The hottest oil in a sealed transformer lies just under its cover. This part lets a thermometer reach that level without opening the tank. Heights count from the cover's top face.

- It passes through a hole in the 6 mm mild steel cover; the joint must be oil-tight.
- It takes a probe of up to 14 mm diameter, which should reach at least 80 mm into the oil. The tank is full to the cover.
- Under the cover, a rib's face lies 18 mm from its axis. Downward there is room to 150 mm.
- A brass cap with an M27 x 1.5 thread and a flat rubber seal closes it against rain. The cap is 32 mm across flats and reaches 13 mm down from the pocket's top end.
- Oil at up to 100 °C and 35 kPa; air from -25 to 40 °C.
- 600 a year.

The pocket is a closed tube, so the probe never touches the oil and can be changed with the tank full. I turn it in one piece from S235 bar: the only weld is the one to the cover, and there is no welded bottom to leak.

The shank is 22 mm in diameter and ends 110 mm below the cover's top. The 15 mm bore gives the probe 1 mm of play and keeps its full width to 102 mm down, 96 mm into the oil. The wall is 3.5 mm, also under the drill's point, far more than 35 kPa needs but sound to weld and to drill deep. The rib stays 7 mm away.

A head 32 mm in diameter rests on the cover and sets the depth; the weld runs round its rim. It is 20 mm high, which holds the M27 thread away from the weld's heat and lifts the cap clear for a spanner. The 14 mm neck above it takes the cap's 13 mm, so the cap tightens on its seal and not on the head.

CAD program (build123d, mm):

```python
"""Thermometer pocket."""

from math import copysign
from build123d import *

POCKET_D = 22
POCKET_BORE = 15
POCKET_DEPTH = 110
POCKET_FLOOR = 8
POCKET_HEAD = 32
POCKET_H = 20
POCKET_TOP = 34
POCKET_THREAD = 27
FINE = 1.5  # pitch of the fittings' threads
EDGE, POINT = 0.5, 0.3  # chamfer of turned edges and mouths; a drill's point, of its diameter


def outline(points, plane=Plane.XY):
    """A face through (u, v) corners; a third number rounds that corner, or chamfers it if negative."""
    with BuildSketch() as sketch:
        turn = sum(a[0] * b[1] - b[0] * a[1] for a, b in zip(points, [*points[1:], points[0]]))
        Polygon(*[p[:2] for p in (points if turn > 0 else points[::-1])], align=None)
        for u, v, size in (p for p in points if len(p) == 3):
            (fillet if size > 0 else chamfer)(sketch.vertices().sort_by_distance((u, v, 0))[0], abs(size))
    return plane * sketch.sketch.face()


def half_section(points):
    """The (r, z) section of a round piece."""
    return outline(points, Plane.XZ)


def male_thread(size, pitch, tip, shoulder, relief_w=None):
    """From the chamfered tip to the DIN 76 relief at the shoulder, which is two pitches wide unless given."""
    r, depth, way = size / 2, 0.8 * pitch, copysign(1, shoulder - tip)
    relief = shoulder - way * (relief_w or 2 * pitch)
    return [(r - depth, tip), (r, tip + way * depth), (r, relief), (r - depth, relief), (r - depth, shoulder)]


def drill_point(diameter, floor, way):
    return [(diameter / 2, floor), (0, floor + way * POINT * diameter)]


def round_piece(section):
    with BuildPart() as part:
        revolve(half_section(section), Axis.Z)
    return part.part


r, head = POCKET_D / 2, POCKET_HEAD / 2

result = round_piece([(0, -POCKET_DEPTH), (r, -POCKET_DEPTH, -2), (r, 0), (head, 0), (head, POCKET_H, -EDGE),
                    *male_thread(POCKET_THREAD, FINE, POCKET_TOP, POCKET_H)[::-1],
                    (POCKET_BORE / 2, POCKET_TOP, -EDGE), *drill_point(POCKET_BORE, POCKET_FLOOR - POCKET_DEPTH, -1)])
```
